An air cylinder turns the waist of an exhibit figure. Its fixed end hangs below a deck, and this part holds it there.
- Datum: the deck's flat underside. The deck is 10 mm thick and has a 9 mm hole on the part's axis, reached from above.
- The middle of the cylinder's eye lies 34 mm below the datum, on the same axis.
- The eye swings on a bought shoulder screw: shoulder 8 mm across and 12 mm long, thread M6 x 9 mm. The shoulder stands on the part's lower face.
- The cylinder pushes or pulls square to the axis with up to 483 N, at the supply's full 0.6 MPa.
- The eye must swing freely, and with it the cylinder's barrel, which is 36 mm across and begins 12 mm from the eye's axis. Indoors; three a year.

Half of the 12 mm shoulder lies above the eye's middle, so the part must end 28 mm below the deck. It is a plain round post, turned from 7075-T6 bar, with a tapped hole in each end.

The cylinder acts 34 mm below the deck and bends the joint there with 483 N × 34 mm = 16.4 N m. A diameter of 20 mm keeps the edge pressure at 22 MPa, and about 5.5 kN of screw tension then stops the face from lifting. One M8 screw from above supplies that. The post also stays 2 mm clear of the barrel's end as the cylinder swings.

The M8 hole is 12.4 mm deep and the M6 hole 12.2 mm, which leaves 3.4 mm between their full depths. The points of 118° tap drills, 2.0 and 1.5 mm long, just meet there; that does no harm, as the screws end 10.6 mm apart. The strong alloy helps the short M8 thread, of which a 20 mm screw with a 1.6 mm washer under its head uses about 8 mm. A 0.5 mm chamfer breaks the lower edge.

The model, in CadQuery:

```python
"""Yaw post. Its lower face is z = 0; the deck's underside, the datum, lies at z = 28."""

import cadquery as cq

DECK_Z = (100, 110)
YAW_LEVEL, YAW_POST = 66, 20  # height of the eye's middle, counted as the deck's faces are; the post's diameter

length = DECK_Z[0] - YAW_LEVEL - 6
post = (
    cq.Workplane("XY")
    .circle(YAW_POST / 2)
    .extrude(length)
    .faces("<Z")
    .chamfer(0.5)
    .faces("<Z")
    .workplane()
    .hole(6, 12.2)
    .faces(">Z")
    .workplane()
    .hole(8, 12.4)
)

result = post
```
